This cover closes the side of a welding robot's forearm and carries one of the wrist's two bearings. Positions, in mm, are behind the bend axis and off the centre line, on the forearm's flat side face.

- M5 threads at (104, ±45) and (242, ±40). Pins, 4 mm, at (104, 26) and (251, −29).
- Bearing on the bend axis: 30 × 42 × 7, its outer ring sliding, radial load 110 N. Behind it two nested wave washers, 2.5 high, press with 150 N.
- A 0.5 mm paper gasket lies between the forearm's face and the cover. The wrist passes 3 mm under the cover's own face, and the bearing's inner end is level with that face.
- The wrist has a zero mark on the centre line, 48 ahead of the bend axis. The cover needs a line to match.
- Two leads, 5 and 4 thick, leave through the bearing and must reach the forearm's opening, from 113 to 233 back and 82 wide. The wrist turns ±140°, and they may flex but not twist. Both need a clamp.
- Air hoses are clamped outside, near the wrist.
- Spatter, oil mist. 1,500 a year.

Leads that may not twist need length to flex in, so the cover holds a coil round the bend axis. Its room has a 38.5 mm radius and is 14 mm high, falling to 8 mm where the coil passes the nose, which takes one turn at about 32 mm. That turn must be laid with the wrist at the end of its travel that opens the coil: laid at mid-travel, it would have to open to 32 × 360 / 220 = 52 mm, and the wall stops it at 36. Over the full 280° it closes to 32 × 360 / 640 = 18 mm, so both leads must be rated to flex at that radius. From there a tunnel leads back to the forearm's opening, with a threaded boss under the roof for the leads' clamp.

Such a hollow shape calls for cores, so the cover is sand-cast in A356 and milled on both sides. It stands 30 mm high with a 4 mm roof.

The bearing seat is 42 mm across and 9.5 mm deep, for the ring and its washers. It overhangs the screws, and the washers try to lift it: the front pair takes 150 × 242 / 138 = 263 N, little for two M5. Two pin holes bring the seat back in line each time the cover is refitted. The screw heads sit in scallops, and an M5 thread on top takes the hose clamp.

The model, in CadQuery:

```python
"""Cable cover.

x runs along the forearm toward the wrist, and the bend axis is at x = 615, z = 0. y runs outward, and the cover's inner face is at y = 44.
"""

import math
import cadquery as cq

FOREARM = 615
DRAFT = 1.5
STOCK = 3
LEAD_IN = 0.5
DOWEL_SLIP = 0.03  # on a dowel's hole in the piece that comes off
MARK_WIDTH, MARK_DEPTH = 1, 0.6  # witness marks, which are in line when their axis is at zero
DRILL_POINT = 140
PITCH = {2.5: 0.45, 3: 0.5, 4: 0.7, 5: 0.8, 6: 1, 8: 1.25, 10: 1.5}
CLEARANCE = {2.5: 2.7, 3: 3.4, 4: 4.5, 5: 5.5, 6: 6.6, 8: 9, 10: 11}
LEAD_CLIP_REACH = 17
PAIR_CLIP_REACH = 14
BOX_START = 354
BOX_HALF = 54
SEAM_Y = 44
COVER_TOP, COVER_WALL, COVER_NOSE = 74, 4, 44
COIL_ROOM_R, COIL_FLOOR = 38.5, 56  # the two leads from the wrist lie in a coil round the bend axis
TRUNNION_BEARING = (30, 42, 7)
WAVE_BORE, WAVE_T, WAVE_HIGH = 35, 0.5, 2  # wave washers, with their height as fitted


def polar(radius, angle, centre=(0, 0)):
    return centre[0] + radius * math.cos(math.radians(angle)), centre[1] + radius * math.sin(math.radians(angle))


def rounded(corners):
    """The outline of a polygon whose corners (u, v, radius) are rounded."""
    discs = []
    for before, (u, v, r), after in zip([corners[-1], *corners], corners, [*corners[1:], corners[0]]):
        corner = cq.Vector(u, v)
        a, b = ((cq.Vector(p[0], p[1]) - corner).normalized() for p in (before, after))
        turn = b.cross(a).z
        centre = corner + (a + b) * (r / abs(turn))
        discs.append((centre.x, centre.y, math.copysign(r, turn)))
    return discs


def oblong(u0, u1, v0, v1, r):
    return rounded([(u0, v0, r), (u1, v0, r), (u1, v1, r), (u0, v1, r)])


def both_halves(lower):
    """Corners or discs below v = 0, with their mirror image."""
    return [*lower, *((u, -v, r) for u, v, r in reversed(lower) if v)]


def arcs(discs):
    """Start, middle and end of the arc that each disc gives to its outline."""
    normals = []
    for a, b in zip(discs, [*discs[1:], discs[0]]):
        lean = math.acos(max(-1, min(1, (a[2] - b[2]) / math.dist(a[:2], b[:2]))))
        normals.append(math.degrees(math.atan2(b[1] - a[1], b[0] - a[0]) - lean))
    found = []
    for (u, v, r), start, end in zip(discs, [normals[-1], *normals], normals):
        sweep_angle = (end - start) % 360 if r > 0 else -((start - end) % 360)
        found.append([polar(r, start + sweep_angle * part, (u, v)) for part in (0, 0.5, 1)])
    return found


def outline(axis, level, discs):
    """The sketch of an outline, laid across an axis."""
    if axis == "Y":
        sketch = cq.Workplane("XZ", origin=(0, level, 0))
    else:
        sketch = cq.Workplane("XY", origin=(0, 0, level))
    if len(discs) == 1:
        u, v, r = discs[0]
        return sketch.moveTo(u, v).circle(r)
    bends = arcs(discs)
    sketch = sketch.moveTo(*bends[0][0])
    for (_, middle, end), after in zip(bends, [*bends[1:], bends[0]]):
        sketch = sketch.threePointArc(middle, end).lineTo(*after[0])
    return sketch.close()


def pad(axis, discs, start, end, draft=DRAFT, edge=0):
    """An outline drawn from start to end along an axis, with draft and a rounded edge at its end."""
    length = start - end if axis == "Y" else end - start  # the XZ plane faces -y
    boss = outline(axis, start, discs).extrude(length, taper=draft)
    if edge:
        boss = boss.faces((">" if end > start else "<") + axis).edges().fillet(edge)
    return boss


def sharp_edges(part, near):
    """The edges of a casting that are to be rounded."""
    found = []
    for edge in part.Edges():
        point = edge.positionAt(0.5)
        if not near(point):
            continue
        faces = [face for face in part.Faces() if any(edge.isSame(e) for e in face.Edges())]
        if len(faces) == 2:
            a, b = (face.normalAt(point) for face in faces)
            if a.dot(b) < 0.995 and not part.isInside(point + (a - b).normalized() * 0.2):
                found.append(edge)
    return found


def stepped_hole(d, depth, pilot, pilot_depth):
    """A hole from the origin along +y, with the hole of the drill that goes first."""
    tip = pilot_depth + pilot / 2 / math.tan(math.radians(DRILL_POINT / 2))
    return (
        cq.Workplane("XY")
        .polyline([(0, 0), (d / 2, 0), (d / 2, depth), (pilot / 2, depth), (pilot / 2, pilot_depth), (0, tip)])
        .close()
        .revolve(360, (0, 0, 0), (0, 1, 0))
    )


def tapped(d, depth):
    return stepped_hole(d, depth, round(d - PITCH[d] + 0.01, 1), depth + 2 * PITCH[d])


def reamed(d, depth):
    return stepped_hole(d, depth, round(d) - 0.2, depth + 1)


BEND_AT = (FOREARM, 0)
COVER_SCREWS = [(x, side * z) for x, z in ((373, 40), (511, 45)) for side in (-1, 1)]
COVER_DOWELS = [(364, -29), (511, 26)]
COVER_WINDOW = oblong(394, 502, -41, 41, 12)
COVER_SEAT_Y, TRUNNION_SEAT = SEAM_Y + 16, TRUNNION_BEARING[2] + WAVE_HIGH + WAVE_T  # two nested washers press with 150 N
HOSE_CLIP_AT = (572, -23.5)
COVER_CLIP_X, COVER_CLIP_Y = 494.5, 58.5  # the far end of the coil is clipped under the roof
COVER_CLIP_SCREW = (COVER_CLIP_X, PAIR_CLIP_REACH)


def cable_cover_skin():
    shape = rounded(both_halves([(BOX_START + 1, -46.5, 8), (440, 1 - BOX_HALF, 200), (535, 1 - BOX_HALF, 100)]))
    shape[2:4] = [(525, 21 - BOX_HALF, 20), (*BEND_AT, COVER_NOSE), (525, BOX_HALF - 21, 20)]
    crown = rounded([(340, 30, 1), (528, 30, 1), (548, 49, 6), (568, 49, 6), (582, 30, 1), (675, 30, 1), (675, 54, 1), (636, COVER_TOP, 12), (392, COVER_TOP, 12), (340, 60, 1)])
    skin = pad("Y", shape, SEAM_Y - STOCK, COVER_TOP + 2, 2).intersect(pad("Z", crown, -60, 60, 0))
    skin = (
        skin.edges()
        .filter(lambda e: e.BoundingBox().ymin > 56 and (e.BoundingBox().xlen > 0.01 or e.Center().x < 360))
        .fillet(4)
    )
    for x, z in COVER_SCREWS:  # scallops for the screws
        skin = skin.cut(pad("Y", [(x, z, 8.5), (x, 1.5 * z, 10)], COVER_TOP + 1, COVER_SEAT_Y + 1, 5, 2))
    return skin.newObject(sharp_edges(skin.val(), near=lambda p: p.y > 56)).fillet(1.5)


def cable_cover_room():
    coil = [(485, -20, 10), (*BEND_AT, COIL_ROOM_R), (485, 20, 10)]
    coil_room = pad("Y", coil, COIL_FLOOR + 4, COIL_FLOOR, DRAFT, 3).union(
        pad("Y", coil, COIL_FLOOR + 4, COVER_TOP - COVER_WALL, DRAFT, 3)
    )
    return (
        pad("Y", COVER_WINDOW, SEAM_Y - 30, COVER_TOP - COVER_WALL, 0, 4)
        .union(coil_room)
        .union(pad("Y", [(*BEND_AT, 16)], SEAM_Y - 30, SEAM_Y + 16, 0))
        .cut(pad("Z", rounded([(675, 49.5, 1), (675, 80, 1), (616, 80, 1)]), -60, 60, 0))  # the roof falls with the nose
        .cut(pad("Y", [(*COVER_CLIP_SCREW, 6.5)], COVER_TOP - COVER_WALL + 1, COVER_CLIP_Y - 2, 3))
    )


cover = cable_cover_skin().cut(cable_cover_room())

# the inner face
cover = cover.cut(pad("Y", oblong(290, 740, -120, 120, 10), SEAM_Y, SEAM_Y - 8, 0))

# the trunnion bearing's bore with its lead-in, and the wave washers' bore behind it
bearing_r = TRUNNION_BEARING[1] / 2
trunnion = (
    cq.Workplane("XY", origin=(FOREARM, SEAM_Y, 0))
    .polyline([
        (0, 0),
        (bearing_r + LEAD_IN, 0),
        (bearing_r, LEAD_IN),
        (bearing_r, TRUNNION_SEAT),
        (WAVE_BORE / 2, TRUNNION_SEAT),
        (WAVE_BORE / 2, TRUNNION_SEAT + 5),
        (0, TRUNNION_SEAT + 5),
    ])
    .close()
    .revolve(360, (0, 0, 0), (0, 1, 0))
)
cover = cover.cut(trunnion)

# screws and dowels
seam = cq.Workplane("XZ", origin=(0, SEAM_Y, 0))
cover = cover.cut(seam.pushPoints(COVER_SCREWS).circle(CLEARANCE[5] / 2).extrude(-19))
for x, z in COVER_DOWELS:
    cover = cover.cut(reamed(4 + DOWEL_SLIP, 4.5).translate((x, SEAM_Y, z)))

# the clip under the roof
cover = cover.cut(pad("Y", [(*COVER_CLIP_SCREW, 7)], COVER_CLIP_Y - STOCK, COVER_CLIP_Y, 0))
cover = cover.cut(tapped(5, 9.3).translate((COVER_CLIP_X, COVER_CLIP_Y, PAIR_CLIP_REACH)))

# the bend axis is at zero when this line meets the mark on the wrist
mark = [(FOREARM + COVER_NOSE + x, 0, MARK_WIDTH / 2) for x in (-6, 1)]
cover = cover.cut(pad("Y", mark, SEAM_Y, SEAM_Y + MARK_DEPTH, 0))

# the two cuts from outside
seats = cq.Workplane("XZ", origin=(0, COVER_SEAT_Y + 3, 0)).pushPoints(COVER_SCREWS).circle(5).extrude(3)
cover = cover.cut(seats)
hose_clip_hole = tapped(5, 9.3).rotate((0, 0, 0), (1, 0, 0), 180)
cover = cover.cut(hose_clip_hole.translate((HOSE_CLIP_AT[0], COVER_TOP, HOSE_CLIP_AT[1] - LEAD_CLIP_REACH)))

result = cover
```
